A toothed felt wheel rolls along a gear rack and wets it with oil. Design its fixed axle, which also brings the oil in. All heights are measured down from the underside of the plate that carries it.

The plate is 20 mm thick with an M12 thread through it. The wheel has a 12.1 mm bore, is 30 mm wide and runs with its top face 17.5 mm down. It wears, and must come off from below. Oil arrives at the plate's top through a push-in fitting with an M5 thread, at about 0.5 bar. A sheet guard passes 21.6 mm from the axis, 9 to 11 mm down. The side load is only the felt's light pressure. We build 50 a year.

With hardly any load, the oil path and easy making decide the design. I turn it from 19 mm hexagon bar in free-cutting 11SMnPb30, which suits the long drilling. The hexagon stays as a 17 mm collar: it takes the spanner, sets the wheel's height and clears the guard by more than 10 mm.

Above it an M12 thread, 20 mm long, fills the plate. Below it a 12 mm journal, 31 mm long, leaves the 30 mm wheel 1 mm of end play.

Oil enters an M5 thread at the top and runs down a 4.2 mm bore to a cross hole about 6 mm below the wheel's top face, so it soaks downward through the felt. An M6 thread in the lower end takes a screw and washer that hold the wheel. About 6 mm of solid steel separates it from the oil bore.

CAD program (CadQuery, mm):

```python
"""Felt axle. M12 above the hexagon, the journal below it; oil runs down the middle and out by a cross hole."""

import math
import cadquery as cq

AXLE_D, AXLE_AF, AXLE_THREAD_L, AXLE_COLLAR_L, AXLE_JOURNAL_L, OIL_BORE, OIL_DEPTH = 12, 19, 20, 17, 31, 4.2, 48
PITCH = {4: 0.7, 5: 0.8, 6: 1, 8: 1.25, 10: 1.5, 12: 1.75, 16: 2, 20: 2.5}


def blind(d, depth):
    """A drilled hole down from z = 0, with its 140 degree point."""
    return turned((0, 0), (0, -depth - d / 2 * math.tan(math.radians(20))), (d / 2, -depth), (d / 2, 0))


def tapped(d, depth):
    """A blind thread down from z = 0, drilled two pitches deeper."""
    thread = cq.Workplane("XY").circle(d / 2).extrude(-depth)
    return blind(round(d - PITCH[d], 1), depth + 2 * PITCH[d]).union(thread)


def turned(*profile):
    """A body of revolution about z from (radius, z) corners."""
    return cq.Workplane("XZ").polyline(profile).close().revolve(360, (0, 0, 0), (0, 1, 0))


r, end = AXLE_D / 2, -AXLE_COLLAR_L - AXLE_JOURNAL_L
axle = turned((0, end), (r - 0.5, end), (r, end + 0.5), (r, 0), (r - 1.2, 0), (r - 1.2, 4), (r, 4), (r, AXLE_THREAD_L - 1), (r - 1, AXLE_THREAD_L), (0, AXLE_THREAD_L))
hexagon = cq.Workplane("XY").polygon(6, AXLE_AF / math.cos(math.radians(30))).extrude(-AXLE_COLLAR_L)
cross_hole = (
    cq.Workplane("XZ", origin=(0, 0, AXLE_THREAD_L - OIL_DEPTH + OIL_BORE))
    .circle(OIL_BORE / 2)
    .extrude(AXLE_D, both=True)
)

result = (
    axle.union(hexagon)
    .cut(tapped(5, 6).translate((0, 0, AXLE_THREAD_L)))
    .cut(blind(OIL_BORE, OIL_DEPTH).translate((0, 0, AXLE_THREAD_L)))
    .cut(cross_hole)
    .cut(tapped(6, 10).rotate((0, 0, 0), (1, 0, 0), 180).translate((0, 0, end)))
)
```
